Datum: the Ø5 axle on which it tilts by 45°.
- Leads air over a vacuum nozzle's wheel into a swivelling wand elbow; at least 573 mm² throughout.
- Fork of the neck: 69.1 mm between its cheeks. The neck's duct ends in two round faces about the axle, a hood of radius 50.2 above and a lip of radius 22.2 below. The hood is 2 thick and ends 1° ahead of straight above the axle. The gaps must stay small over the whole tilt.
- Stops on the cheeks: laid down, a face 9 above the axle, 23 to 32 behind; tilted, one 4.2 behind, 24.5 to 32.5 above. They take 5 Nm.
- Wheel: Ø37, hub 61.5 long, on the same axle.
- Elbow: spigot Ø40 × 20, axis 22.5 above the axle. A split ring on it has a catch 24 wide, 3 long and 0.9 high, 8 to 11 mm inside the collar's mouth. Pull 100 N.
- 300,000 a year, indoors, dusty air.

The neck's round faces settle the form. A shell of radius 50 lies under the hood and an arch of radius 22 over the lip, each with a 0.2 mm gap that doesn't change with tilt. Air passes between them and drops behind the arch into the collar.

It is moulded in polypropylene, with cores from front and rear that meet in the throat, and side slides for the flanks. The body is 68 mm wide. Its 3 mm cheeks leave 62 mm for the wheel's hub, and the arch clears the wheel by 1.5 mm. Low pads round the axle hole set the side play in the fork at 0.2 mm on each side, 0.4 mm in all.

A hollow lug on each flank meets the stops at both ends of the tilt; at about 27.5 mm from the axle each takes 91 N.

The collar is 46 mm across, with a 40.4 mm bore. The ring's catch snaps into a window in it, and a notch at the mouth leads it there.

The model, in FreeCAD:

```python
"""Knuckle, drawn upside down: the axle is the x axis, +y points to the rear and -z is up in use."""

import FreeCAD as App
import Part
from FreeCAD import Vector
from math import asin, cos, degrees, radians, sin, tan

wall, draft, play, seal = 2.0, 0.6, 0.25, 0.2  # seal: the gap of the duct's lapped joints
tilt = 45
axle_d = 5
fork_x = 37.5
knuckle_x, cheek_t, cheek_r, thrust = 34, 3, 17, 0.35
knuckle_y, arch_r, arch_z, shell_r, lip_z, gate_rim = 37, 22, -3.7, 50, -6, 1.2
hood_r, duct_end = shell_r + seal + wall, (knuckle_y - wall, -arch_r - 0.3)
collar_d, collar_z, collar_y, spigot_l = 46, -22.5, 59.5, 20
seat_y = collar_y - spigot_l - 0.2
hood_angle, overlap = -1, 3.5
shell_angle, shoulder_angle = hood_angle - overlap, hood_angle + tilt + 0.5
upper_stop, lower_stop = [(4.2, -24.5), (4.1, -32.5)], [(23, -9), (32, -9)]  # faces on the fork's cheeks, from the axle
elbow_d = 40
ring_w = 3
ring_y = -11
catch_w = 24
catch_h = 0.9
slope = tan(radians(draft))
inside = shell_r - wall
roof_z = -(inside ** 2 - duct_end[0] ** 2) ** 0.5
x = knuckle_x - cheek_t


def polygon(points):
    return Part.Face(Part.makePolygon([*points, points[0]]))


def across(outline, half=200.0):
    """A side view (y, z) extruded to both sides. A pair of points in it is an arc: its middle and its end."""
    edges = []
    last = Vector(-half, *outline[0])
    for item in [*outline[1:], outline[0]]:
        if isinstance(item[0], tuple):
            middle, end = (Vector(-half, *p) for p in item)
            edges.append(Part.Arc(last, middle, end).toShape())
        else:
            end = Vector(-half, *item)
            edges.append(Part.LineSegment(last, end).toShape())
        last = end
    return Part.Face(Part.Wire(edges)).extrude(Vector(2 * half, 0, 0))


def lengthwise(points):
    """A front view (x, z) extruded to the front and the rear."""
    return polygon([Vector(px, -100, pz) for px, pz in points]).extrude(Vector(0, 200, 0))


def pair(shape):
    return [shape, shape.mirror(Vector(0, 0, 0), Vector(1, 0, 0))]


def polar(r, angle, y=0.0, z=0.0):
    """A point (y, z) about a cross axis; the angle runs from -z toward +y."""
    return y + r * sin(radians(angle)), z - r * cos(radians(angle))


def turned(point, angle):
    """A point (y, z) turned about the origin, from +y toward +z."""
    y, z = point
    c, s = cos(radians(angle)), sin(radians(angle))
    return y * c - z * s, y * s + z * c


def taper_bore(r, r_end, y, length):
    """A cone on the collar's axis, from y inward."""
    section = polygon([
        Vector(0, y, collar_z),
        Vector(0, y, collar_z - r),
        Vector(0, y - length, collar_z - r_end),
        Vector(0, y - length, collar_z),
    ])
    return section.revolve(Vector(0, 0, collar_z), Vector(0, 1, 0), 360)


def knuckle_duct():
    """The flat passage over the roller, open to the front, where the shell's edge is bevelled."""
    side = across([
        (-40, -inside - 7),
        polar(inside, 2),
        (polar(inside, 20), (duct_end[0], roof_z)),
        duct_end,
        (0, -arch_r),
        (polar(arch_r, -40), (-(arch_r ** 2 - lip_z ** 2) ** 0.5, lip_z)),
        (-40, lip_z),
    ])
    front, back = x + 22 * slope, x - 60 * slope
    plan = polygon([
        Vector(front, -42, 0),
        Vector(back, 40, 0),
        Vector(-back, 40, 0),
        Vector(-front, -42, 0),
    ]).extrude(Vector(0, 0, -60))
    return side.common(plan)


def elbow_seat():
    """The collar's bore, with a chamfer and a notch that leads the ring's catch to its window."""
    r = elbow_d / 2 + seal
    notch_w = catch_w + 0.8
    notch = Part.makeCone(
        r + catch_h + 0.2, r - 0.1, 3, Vector(0, collar_y, collar_z), Vector(0, -1, 0)
    ).common(Part.makeBox(notch_w, collar_y, 60 + collar_z, Vector(-notch_w / 2, 0, -60)))
    length = collar_y - seat_y
    seat = taper_bore(r, r - length * slope, collar_y, length)
    chamfer = taper_bore(r + 0.5, r - 0.1, collar_y, 0.8)
    return seat.fuse(chamfer).fuse(notch)


def knuckle_bore():
    """The seat of the elbow and the throat that joins it to the flat passage."""
    y = duct_end[0]
    side = across([
        (0, -arch_r - 1),
        (y - 1, -arch_r - 1),
        (y - 1, roof_z + 0.2),
        (y + 0.8, roof_z),
        (seat_y, roof_z - 4),
        (seat_y, -50),
        (70, -50),
        (70, 0),
        (arch_r, 0),
        (polar(arch_r, 45), (0, -arch_r)),
    ])
    r = elbow_d / 2 - 1
    throat = taper_bore(r, r - seat_y * slope, seat_y, seat_y).common(side)
    return throat.fuse(elbow_seat())


def stop_lug():
    """The lug on the knuckle's flank, which meets the fork's cheek at either end of the tilt."""
    points = [*reversed(lower_stop), *(turned(p, tilt) for p in upper_stop)]
    flank = polygon([Vector(knuckle_x, *p) for p in points])
    height = Vector(fork_x - knuckle_x, 0, 0)
    hollow = flank.makeOffset2D(-wall, join=2).extrude(height)
    return flank.extrude(height).cut(hollow)


end_angle = degrees(asin(knuckle_y / shell_r))

bay_r = arch_r - wall
low, high = x - 25 * slope, x + 30 * slope
bay = across([
    (knuckle_y - wall - 0.3, -bay_r),
    (knuckle_y - wall + 0.3, 25),
    (-30, 25),
    (-30, arch_z),
    (-(bay_r ** 2 - arch_z ** 2) ** 0.5, arch_z),
    (polar(bay_r, -40), (0, -bay_r)),
]).common(lengthwise([(-low, -25), (low, -25), (high, 30), (-high, 30)]))

collar_side = across([
    (0, -21),
    polar(shell_r - 4, shoulder_angle),
    polar(hood_r + 0.6, shoulder_angle),
    (knuckle_y + 0.3, -50),
    (70, -50),
    (70, 5),
    ((bay_r ** 2 - 5 ** 2) ** 0.5, 5),
    (polar(bay_r, 45), (0, -bay_r)),
])
collar = Part.makeCylinder(
    collar_d / 2, collar_y, Vector(0, 0, collar_z), Vector(0, 1, 0)
).common(collar_side)

knuckle = across(
    [
        polar(arch_r, -80),
        (polar(arch_r, -40), polar(arch_r, shell_angle)),
        polar(shell_r, shell_angle),
        (polar(shell_r, (shell_angle + end_angle) / 2), polar(shell_r, end_angle)),
        (knuckle_y + 0.2, collar_z),
        (knuckle_y, -11.5),
        polar(cheek_r, 136),
        (polar(cheek_r, 180), polar(cheek_r, -119.4)),
    ],
    knuckle_x,
)
knuckle = knuckle.cut(bay).fuse(collar).cut(knuckle_duct()).cut(knuckle_bore())

# for the ring's catch
window_x = catch_w / 2 + 1.2
window_y0, window_y1 = collar_y + ring_y - 0.3, collar_y + ring_y + ring_w + 0.05
window_z = collar_z - 10
lean = (window_z + 50) * tan(radians(1))
window = across(
    [(window_y0 - lean, -50), (window_y1 + lean, -50), (window_y1, window_z), (window_y0, window_z)], 50
).common(
    lengthwise([(-window_x - lean, -50), (window_x + lean, -50), (window_x, window_z), (-window_x, window_z)])
)
knuckle = knuckle.cut(window)

# takes the gate, clear of the sealing face
gate_rest = Part.makeBox(12, gate_rim + 1.5, 1.6, Vector(-6, -arch_r - gate_rim, arch_z - 1.6))
thrust_face = Part.makeCylinder(6, thrust, Vector(knuckle_x, 0, 0), Vector(1, 0, 0))
axle = Part.makeCylinder((axle_d + play) / 2, 400, Vector(-200, 0, 0), Vector(1, 0, 0))

knuckle = knuckle.multiFuse([gate_rest, *pair(stop_lug()), *pair(thrust_face)]).cut(axle)

result = knuckle.removeSplitter()
Part.show(result)
```
